Behind a scrubbing robot, a curved suction bar collects the dirty water. This part is the last thing to touch the floor and must leave it dry.

- It lies against the back of a steel lip, curved to a radius of 443 mm and 584 mm across the chord. The lip reaches from 18 to 44 mm above the floor, where a plate closes the top.
- Seven M4 screws in the lip, 30 mm above the floor, spaced 13.1° apart, clamp it under a steel band 20 mm high.
- Air and water enter through the front of the bar, never here.
- The bar drags on the floor with up to 40 N in all.
- The edge wears; the user must be able to reset it without new parts.
- Detergent and disinfectant.
- 300 a year, plus spares.

A wiping edge has to bend over and follow the floor, so it is natural rubber, 3 mm thick. It needn't be moulded to the curve: a strip about 640 mm long, die-cut flat, lies round the lip and the band holds it there. Spares also ship flat.

The edge is plain from end to end. Any notch would let in air here and leave a streak of water.

The strip is 41 mm high, which leaves 3 mm below the plate. Under the lip 18 mm hang free to flex. The seven holes are upright slots, 4.5 mm wide and with 4 mm of travel. At first the strip is set down until its edge just bends over on the floor, and the rest of the travel takes up wear. To reset it, the user slackens the band's screws, pushes the strip down and tightens them again.

The model, in FreeCAD:

```python
"""Rear blade."""

import math
import FreeCAD as App
import Part
from FreeCAD import Vector

ARM_Z = 48
BAR_HALF = 292
BAR_T = 4
BLADE_T = 3
BAR_ARCS = {-1: (-105, 503), 1: (-9, 443)}  # front and rear blade: centre y, and radius of the face that it lies on
BAND_SCREWS = 7
BAND_SCREW_Z = 30
BLADE_SETTING = 4
CLEAR = {3: 3.4, 4: 4.5, 5: 5.5, 6: 6.6, 8: 9}  # ISO 273 medium

ORIGIN = Vector(0, 0, 0)
Z_AXIS = Vector(0, 0, 1)


def rolled(inner, t, heights, sweep, holes, hole_z, d, slot):
    """A strip rolled about z, with its middle on +x and radial holes at the given angles; slot draws them out upward."""
    low, high = heights
    profile = Part.Face(Part.makePolygon([
        Vector(inner, 0, low),
        Vector(inner + t, 0, low),
        Vector(inner + t, 0, high),
        Vector(inner, 0, high),
        Vector(inner, 0, low),
    ]))
    strip = profile.revolve(ORIGIN, Z_AXIS, sweep).rotated(ORIGIN, Z_AXIS, -sweep / 2)

    x = inner - (t + 2)
    r = d / 2
    top = hole_z + slot
    outline = Part.Wire([
        Part.Arc(Vector(x, r, top), Vector(x, 0, top + r), Vector(x, -r, top)).toShape(),
        Part.LineSegment(Vector(x, -r, top), Vector(x, -r, hole_z)).toShape(),
        Part.Arc(Vector(x, -r, hole_z), Vector(x, 0, hole_z - r), Vector(x, r, hole_z)).toShape(),
        Part.LineSegment(Vector(x, r, hole_z), Vector(x, r, top)).toShape(),
    ])
    cutter = Part.Face(outline).extrude(Vector(2 * (t + 2), 0, 0))
    return strip.cut([cutter.rotated(ORIGIN, Z_AXIS, angle) for angle in holes])


def bar_sweep(side):
    return 2 * math.degrees(math.asin(BAR_HALF / BAR_ARCS[side][1]))


def band_angles(side):
    return [(bar_sweep(side) - 4) * (k / (BAND_SCREWS - 1) - 0.5) for k in range(BAND_SCREWS)]


def bar_strip(side, start, t, heights, d, slot):
    """One layer of the front or rear lip, start from the face that the blade lies on."""
    radius = BAR_ARCS[side][1]
    return rolled(min(radius + side * start, radius + side * (start + t)), t, heights, bar_sweep(side), band_angles(side), BAND_SCREW_Z, d, slot)


side = 1

result = bar_strip(side, 0, BLADE_T, (0, ARM_Z - BAR_T - 3), CLEAR[4], BLADE_SETTING)
Part.show(result)
```
